Inside the handle of a screen lid, a push bar has to draw a lock bolt sideways. This lever turns the one motion into the other; each lid has two, mirrored left and right, which makes 6,000 a year.

Origin: the pivot, seen with the bar's push pointing to -y.

- Pivot: a plastic boss 5.5 to 5.6 mm across, with 2.3 mm between its seat and the washer above.
- Bar: a fork with a gap of 6.3 mm, centred at (17, 0), starting 3.5 mm inboard of that point. It moves 5 mm toward -y.
- Bolt: a slot 6.3 mm wide, centred on x 0, which must be driven at y -17. Its open end is at y -14. The bolt has to move 5 mm toward -x.
- Force: up to 15 N at each end.
- Lost motion should stay small; no lubrication in service.

Equal travel in and out, at right angles, asks for a bell crank with two equal arms 90 degrees apart. The arms are 17 mm long, so 5 mm of travel turns it by 17 degrees.

Each arm ends in a round nose 6 mm across, which slides in the 6.3 mm fork or slot with 0.3 mm of play. The arms are only 3.6 mm wide: at full swing they lean in the fork, and take 2.7 of the 3.15 mm on each side of its middle. Where an arm leaves the 12 mm hub, 15 N at 11 mm gives 165 / (2 x 3.6² / 6) = 38 MPa, little for steel. A 2 mm sheet leaves 0.3 mm free under the washer, and the 5.9 mm bore turns easily on the boss.

The lever is flat and its arms are alike, so the same piece, turned by 90 degrees, serves the other side. With 6,000 identical small pieces a year, blanking in a compound die pays. Zinc plating protects the noses.

The part in FreeCAD (millimetres):

```python
"""Crank."""

import FreeCAD as App
import Part
from FreeCAD import Vector

CRANK_ARM = 17
CRANK_T = 2
NOSE_D = 6
PIVOT_D = 5.6

Z = Vector(0, 0, 1)

# the nose is turned so that its seam lies inside the arm
nose = Part.makeCylinder(NOSE_D / 2, CRANK_T).rotated(Vector(0, 0, 0), Z, 180)
nose.translate(Vector(CRANK_ARM, 0, 0))
arm = Part.makeBox(CRANK_ARM, 3.6, CRANK_T, Vector(0, -3.6 / 2, 0)).fuse(nose)

lever = (
    Part.makeCylinder(6, CRANK_T)
    .multiFuse([arm, arm.rotated(Vector(0, 0, 0), Z, -90)])
    .removeSplitter()
)

# the upright edges are the inner corners where the arms meet hub and noses
corners = [e for e in lever.Edges if abs(e.tangentAt(e.FirstParameter).z) > 0.99]
crank = lever.makeFillet(1, corners)
crank = crank.cut(Part.makeCylinder((PIVOT_D + 2 * 0.15) / 2, CRANK_T))

result = crank
Part.show(result)
```
